On the side of a robot's turret, a belt drives the shoulder. The cover over it also carries the motor.

Datum: shoulder axis, at the turret's flat pad; z outward, y up.

- Pad: radius 148 mm about the axis, running down with straight sides, round an opening of radius 126 mm that runs down likewise to y = −292. It has six M8 threads, right through a wall at least 17 mm thick, at (±68.5, 118.6), (±137, −20) and (±137, −172). The turret's floor is at y = −332.
- Driven pulley on the axis: its end screw reaches z = 14.
- Motor: nominal axis y = −203.4, mounting face z = 20. Pilot 130 mm, four M10 screws on 165 mm, mass 13.8 kg. Its brake holds the robot's arm through the belt. Its pulley, 78 mm across, enters with it.
- The motor must move 3 mm up to slip the belt on, and 1 mm down from nominal to tension it.
- Peak belt force 550 N.
- With the motor in place, a fitter must reach the belt and a grease nipple at y = 64.
- Dusty workshop.
- 300 a year.

The motor has to move along the belt, and the simplest way is to let the whole cover slide on its pad. It is sand cast in A356, with both faces milled parallel 20 mm apart.

Six M8 screws sit in slots with 4 mm of travel. The slots are offset so that the cover can rise 3 mm and drop 1 mm. With these screws slack the belt can jump, and the brake no longer holds the arm: it must hang in a hoist first. Counterbores 10 mm deep sink the screw heads. Closed ones would lie too near the rounded rim: the chamfers of the upper two would cut 0.3 mm through its edge, and the walls beside the six would be only 0.5 to 2.5 mm thick, too thin next to a sand-cast surface. So all six are milled open through the rim, 16 mm wide and square to it; the screws keep their full seats.

The motor register is 130.15 mm and passes through the full thickness, so the 78 mm pulley enters easily. Four M10 threads round it use the whole 20 mm.

The upper part is hollowed from behind to a 9 mm roof. Two overlapping windows, about 110 × 100 and 50 × 80 mm, clear the end screw and give access to belt and nipple. Four M5 threads round them hold a hatch against dust.

At 320 mm below the axis the lower edge stays 11 mm off the turret's floor, even with the cover fully down.

The model, in build123d:

```python
"""Shoulder cover."""

import functools
import math
from collections import namedtuple
from build123d import *

Holes = namedtuple("Holes", "face at d depth tap sink pitch", defaults=(0, None, None))
Bore = namedtuple("Bore", "face steps")


def up(z, x=0, y=0):
    return Plane((x, y, z), (1, 0, 0), (0, 0, 1))


def down(z, x=0, y=0):
    return Plane((x, y, z), (1, 0, 0), (0, 0, -1))


def polar(d, angles):
    return tuple((d / 2 * math.cos(math.radians(a)), d / 2 * math.sin(math.radians(a))) for a in angles)


def circle(d, count, start=0):
    return polar(d, [start + 360 * k / count for k in range(count)])


def paired(*points):
    """Each point and its mirror image across the face's y axis."""
    return tuple((side * x, y) for x, y in points for side in (-1, 1))


CENTRE = ((0, 0),)
STOCK = 3
LEAD_IN = 0.5
EDGE_BREAK = 0.5
DRAFT = 1
PILOT_PLAY = 0.15
BELT_SLACK = 3
BELT_TAKE_UP = 1
PITCH = {3: 0.5, 4: 0.7, 5: 0.8, 6: 1, 8: 1.25, 10: 1.5, 12: 1.75, 16: 2}
MOTOR_PILOT = 130
MOTOR_AT = circle(165, 4, 45)
COVER_R, COVER_DROP, COVER_T = 148, 320, 20
A2_BELT = 203.4  # centre distance of belt 680-8M on 40 and 28 teeth
COVER_AT = polar(274, (60, 120)) + paired((137, -20), (137, -172))
COVER_HOLES = Holes(up(COVER_T), COVER_AT, 9, COVER_T, sink=(16, 10))
A2_MOTOR_BORE = Bore(up(COVER_T, 0, -A2_BELT), ((MOTOR_PILOT + PILOT_PLAY, COVER_T),))
A2_MOTOR_TAPS = Holes(A2_MOTOR_BORE.face, MOTOR_AT, 10, COVER_T, COVER_T)
HATCH_TAPS = Holes(up(COVER_T), paired((48, 32), (68, -88)), 5, 9, 9)


def oblong(face, wide, high, radius):
    with BuildSketch(face) as sketch:
        RectangleRounded(wide, high, radius)
    return sketch.sketch


def discs(face, d, at=CENTRE):
    with BuildSketch(face) as sketch:
        with Locations(*at):
            Circle(d / 2)
    return sketch.sketch


def arch(face, radius, drop, foot, corner):
    """A round head about the face's origin, with straight flanks down to a foot of half width foot."""
    angle = math.acos(radius / math.hypot(foot, drop)) - math.atan2(drop, foot)
    x, y = radius * math.cos(angle), radius * math.sin(angle)
    with BuildSketch(face) as sketch:
        with BuildLine():
            Polyline((-x, y), (-foot, -drop), (foot, -drop), (x, y))
            ThreePointArc((x, y), (0, radius), (-x, y))
        make_face()
        fillet(sketch.vertices().group_by(Axis.Y)[0], corner)
    return sketch.sketch


def spin(points, face=Plane.XY, mode=Mode.ADD):
    """Revolves a half section (radius, height, and a corner radius if it has one) about the face's z axis."""
    with BuildSketch(Plane(face.origin, face.x_dir, -face.y_dir)) as section:
        Polygon(*[p[:2] for p in points], align=None)
        for p in points:
            if len(p) > 2:
                fillet(section.vertices().sort_by_distance((p[0], p[1], 0))[0], p[2])
    revolve(section.sketch, Axis(face.origin, face.z_dir), mode=mode)


def bore(*bores):
    """Stepped bores, each step with its lead-in."""
    for b in bores:
        points, top = [(0, 0)], 0
        for d, depth in b.steps:
            points += [(d / 2 + LEAD_IN, -top), (d / 2, -top - LEAD_IN), (d / 2, -depth)]
            top = depth
        spin(points + [(0, -top)], b.face, Mode.SUBTRACT)


def drill(*patterns):
    """Clearance holes, counterbores, and threads at their major diameter over the tap drill."""
    cutters = []
    for h in patterns:
        steps = [h.sink] * bool(h.sink) + [(h.d, h.tap or h.depth)]
        if 0 < h.tap < h.depth:
            steps.append((h.d - (h.pitch or PITCH[h.d]), h.depth))
        tops = [0] + [depth for _, depth in steps]
        with BuildPart() as hole:
            spin([(0, 0), *[p for (d, depth), top in zip(steps, tops) for p in ((d / 2, -top), (d / 2, -depth))], (0, -h.depth)])
        cutters += [h.face.location * Pos(*at) * hole.part for at in h.at]
    add(cutters, mode=Mode.SUBTRACT)


def slot_centres(h):
    return [(x, y - (BELT_SLACK - BELT_TAKE_UP) / 2) for x, y in h.at]


def tension_slots(h):
    """Counterbored holes drawn out along the belt"""
    for d, depth, taper in ((h.sink[0] + 2 * EDGE_BREAK, 2 * EDGE_BREAK, 45), (*h.sink, 0), (h.d, h.depth, 0)):
        with BuildSketch(h.face) as sketch:
            with Locations(*slot_centres(h)):
                SlotCenterToCenter(BELT_SLACK + BELT_TAKE_UP, d, rotation=90)
        extrude(sketch.sketch, -depth, taper=taper, mode=Mode.SUBTRACT)


def open_to_rim(h):
    """Counterbores milled on through the rim, square to it: it is round above the axis and straight below"""
    for d, depth, taper in ((h.sink[0] + 2 * EDGE_BREAK, 2 * EDGE_BREAK, 45), (*h.sink, 0)):
        with BuildSketch(h.face) as sketch:
            for x, y in slot_centres(h):
                with Locations((x, y)):
                    Rectangle(d, d, rotation=math.degrees(math.atan2(max(y, 0), x)), align=(Align.MIN, Align.CENTER))
        extrude(sketch.sketch, -depth, taper=taper, mode=Mode.SUBTRACT)


def rim_of(part, face):
    """The outline of a piece on one of its flat faces."""
    return part.faces().filter_by(face).filter_by(lambda f: face.contains(f.center(), 0.01)).sort_by(SortBy.AREA)[-1].outer_wire()


def face_off(face, wide=1000, high=1000):
    """Takes the stock off a cast face."""
    extrude(oblong(face, wide, high, 1), STOCK + 1, mode=Mode.SUBTRACT)


def drafted(sketch, amount, both=False, draft=DRAFT, edge=0):
    """A sketch drawn out with draft from its parting plane, its far edges rounded."""
    parting = Plane(sketch.faces()[0])
    with BuildPart() as body:
        extrude(parting.to_local_coords(sketch.faces()[0]), amount, taper=draft)
        if edge:
            fillet(body.edges().group_by(Axis.Z)[-1], edge)
        if both:
            mirror(about=Plane.XY)
    return parting.from_local_coords(body.part)


def shoulder_cover_outside():
    return drafted(arch(up(-STOCK), COVER_R, COVER_DROP, COVER_R, 10), COVER_T + 2 * STOCK, draft=2, edge=7)


@functools.cache
def cast_shoulder_cover():
    with BuildPart() as cover:
        add(shoulder_cover_outside())
        add(drafted(arch(up(-STOCK), 122, 112, 122, 20), COVER_T + STOCK - 9, draft=3, edge=5), mode=Mode.SUBTRACT)
        extrude(oblong(up(-STOCK, 0, -35), 110, 100, 14), COVER_T + 2 * STOCK, taper=-3, mode=Mode.SUBTRACT)  # the belt is gauged through here
        extrude(oblong(up(-STOCK, 0, 32), 50, 80, 22), COVER_T + 2 * STOCK, taper=-3, mode=Mode.SUBTRACT)  # and the reducer greased through here
        extrude(discs(up(-STOCK, 0, -A2_BELT), MOTOR_PILOT - 3 * STOCK), COVER_T + 2 * STOCK, taper=-3, mode=Mode.SUBTRACT)
    return cover.part


with BuildPart() as cover:
    add(cast_shoulder_cover())
    face_off(down(0))
    chamfer(rim_of(cover.part, down(0)).edges(), EDGE_BREAK)
    face_off(up(COVER_T))
    bore(A2_MOTOR_BORE)
    tension_slots(COVER_HOLES)
    open_to_rim(COVER_HOLES)  # closed, they would leave walls too thin to stand
    drill(A2_MOTOR_TAPS, HATCH_TAPS)

result = cover.part
```
